Needed: 20,000 pistons a year for a double-acting air cylinder. Positions are measured back from the piston's front face.

- Barrel: 16 H8, greased, 10 bar from either side.
- Stops: a flat cover in front and the barrel's floor behind, 15.1 mm apart, for a stroke of 10 to 11 mm. The floor has a 10.5 mm recess and a 1 mm corner radius. Blows reach 2.4 kN.
- Air holes in the barrel wall: at the front stop one spans 0.4 to 1.4 mm, at the rear stop one spans 4.1 to 5.1 mm. The seal must not reach them, and air must get in.
- Rod: 7.93 mm shoulder on the front face; 5.025 mm spigot whose hollow end is flared at 60° to 6.7 mm, ending at 4.6 mm.
- Seal: rubber, for 16 mm bore and 11 mm groove, 1.6 mm wide, 2.9 mm section.

With stops 15.1 mm apart, a length of 4.8 mm gives 10.3 mm of travel. The piston is turned from 6061-T6 bar and hard anodised for sliding.

The seal groove, 11 mm in diameter and 1.9 mm wide, lies from 1.6 to 3.5 mm and so clears both air holes. It squeezes the 2.9 mm section to 2.5, about a seventh. Lands of 15.9 mm, 0.8 mm wide, stand on each side.

Bosses at both ends keep a ring of room open for air at the stops. The front one is 11 mm across. The rear one is 12 mm, because it must land outside the 10.5 mm recess. With the piston centred, a 0.4 mm chamfer on the rear land clears the floor's corner radius by about 0.04 mm.

The 5 H7 hole takes the spigot as a press fit, and a 60° countersink opening to 7 mm receives its flare below the rear face.

The part in CadQuery (millimetres):

```python
"""Piston."""

import math
import cadquery as cq

BORE = 16
TAN30 = math.tan(math.radians(30))
SPIGOT = 5
HEAD_DEPTH = 1.5  # the flare, in a 60 degree countersink; it holds about 4 kN
HEAD_SINK = 0.2  # under the piston's rear face
FLARE = 2 * HEAD_DEPTH * TAN30  # by which the tube's end widens
HEAD = SPIGOT + FLARE
HEAD_SEAT = HEAD + 2 * HEAD_SINK * TAN30
BREAK = 0.15  # small chamfers on turned edges
PISTON = BORE - 0.1  # h8 in the H8 barrel, 0.05 to 0.11 of play when coated and pressed on
PISTON_BOSS = 11  # in front: it lands on the rod cover, and leaves a ring of room under the air hole
PISTON_HEEL = 12  # the rear boss, whose rim lands on the rear wall
FRONT_BOSS, REAR_BOSS = 0.8, 0.5
LAND = 0.8
LAND_RELIEF = 0.4  # the rear land's chamfer, which clears the radius of the barrel's floor
PISTON_GROOVE = 11
PISTON_GROOVE_WIDTH = 1.9
SPIGOT_LEAD = 0.3

piston = (
    cq.Workplane("XY")
    .circle(PISTON_BOSS / 2)
    .extrude(-FRONT_BOSS)
    .faces("<Z")
    .workplane()
    .circle(PISTON / 2)
    .extrude(PISTON_GROOVE_WIDTH + 2 * LAND)
    .faces("<Z")
    .workplane()
    .circle(PISTON_HEEL / 2)
    .extrude(REAR_BOSS)
)
piston = piston.edges(cq.selectors.RadiusNthSelector(-1)).edges(">Z").chamfer(BREAK)
piston = piston.edges(cq.selectors.RadiusNthSelector(-1)).edges("<Z").chamfer(LAND_RELIEF)

# seal groove
groove = (
    cq.Workplane("XY", origin=(0, 0, -FRONT_BOSS - LAND))
    .circle(BORE / 2)
    .circle(PISTON_GROOVE / 2)
    .extrude(-PISTON_GROOVE_WIDTH)
)

result = (
    piston.cut(groove)
    .faces(">Z")
    .workplane()
    .cskHole(SPIGOT, SPIGOT + 2 * SPIGOT_LEAD, 90)
    .faces("<Z")
    .workplane()
    .cskHole(SPIGOT, HEAD_SEAT, 60)
)
```
